Up to five signal and supply leads, none thicker than 1.6 mm, cross under a web of a drone's guard and must stay clear of the propellers on both sides. Measured from the guard's middle along the web, its flat underside is 28 mm wide at 96 mm, between two 82 mm radius openings; 76 mm radius blades turn in these, just above that underside. A threaded M3 insert ends flush with the underside at 119.5 mm, and the web stops at a window whose round end has a 13 mm radius centred at 137.3 mm. The drone has two such webs, so 80 are needed a year, and the leads must come out again for repair.

With one threaded point to hold it, the part needs a screw and something to stop it turning. I make a shallow tray, 41 mm long and 23 mm wide, clamped up against the web. A 3 mm high nose enters the window's round end with 0.4 mm of play and stops the tray after a few degrees.

The tray stays 2.5 mm back from each opening at the narrowest place. Inside it is 4.4 mm deep under the web, with 1.2 mm walls and floor and both ends open for the leads. A 7 mm wide rib round the screw takes the clamping force straight to the insert and parts the leads into two lanes of 6.8 mm.

It is sintered in PA12, lying on its floor. Nose, walls and rib come in one piece without a tool. With the screw out, the tray drops and frees every lead.

The model, in build123d:

```python
"""Lead channel. Holds the leads up under a web; z = 0 is the guard's underside"""

import math
from build123d import *

M3_HOLE = 3.2
PRINT_PLAY = 0.2  # added to holes and slots in printed pieces
MOTOR_AT = 96  # each rotor axis from the centre, in x and y
RIM_R = 91.5
WEB_R = 13  # arc that ends each window at a web
WEB_REACH = math.sqrt((RIM_R + WEB_R) ** 2 - MOTOR_AT**2)  # its centre, from the line between two rotor axes
WEB_BOLT = 119.5
CHANNEL_X, CHANNEL_HALF, CHANNEL_H, CHANNEL_WALL, CHANNEL_RIB = (86, 127), 11.5, 5.6, 1.2, 7
CUT = Mode.SUBTRACT


def rod(diameter, z0, z1, mode=Mode.ADD):
    with Locations((0, 0, (z0 + z1) / 2)):
        Cylinder(diameter / 2, abs(z1 - z0), mode=mode)


def block(x0, x1, y0, y1, z0, z1, mode=Mode.ADD):
    with Locations(((x0 + x1) / 2, (y0 + y1) / 2, (z0 + z1) / 2)):
        Box(abs(x1 - x0), abs(y1 - y0), abs(z1 - z0), mode=mode)


with BuildPart() as channel:
    block(*CHANNEL_X, -CHANNEL_HALF, CHANNEL_HALF, -CHANNEL_H, 0)
    block(*CHANNEL_X, CHANNEL_WALL - CHANNEL_HALF, CHANNEL_HALF - CHANNEL_WALL, CHANNEL_WALL - CHANNEL_H, 0, CUT)
    block(WEB_BOLT - CHANNEL_RIB / 2, CHANNEL_X[1], -CHANNEL_RIB / 2, CHANNEL_RIB / 2, -CHANNEL_H, 0)
    with BuildSketch():  # a nose in the window's round end keeps it from turning
        with Locations((MOTOR_AT + WEB_REACH, 0)):
            Circle(WEB_R - 2 * PRINT_PLAY)
        Rectangle(2 * CHANNEL_X[1], CHANNEL_RIB, mode=Mode.INTERSECT)
    extrude(amount=3)
    with Locations((WEB_BOLT, 0)):
        rod(M3_HOLE + PRINT_PLAY, -CHANNEL_H, 0, CUT)

result = channel.part
```
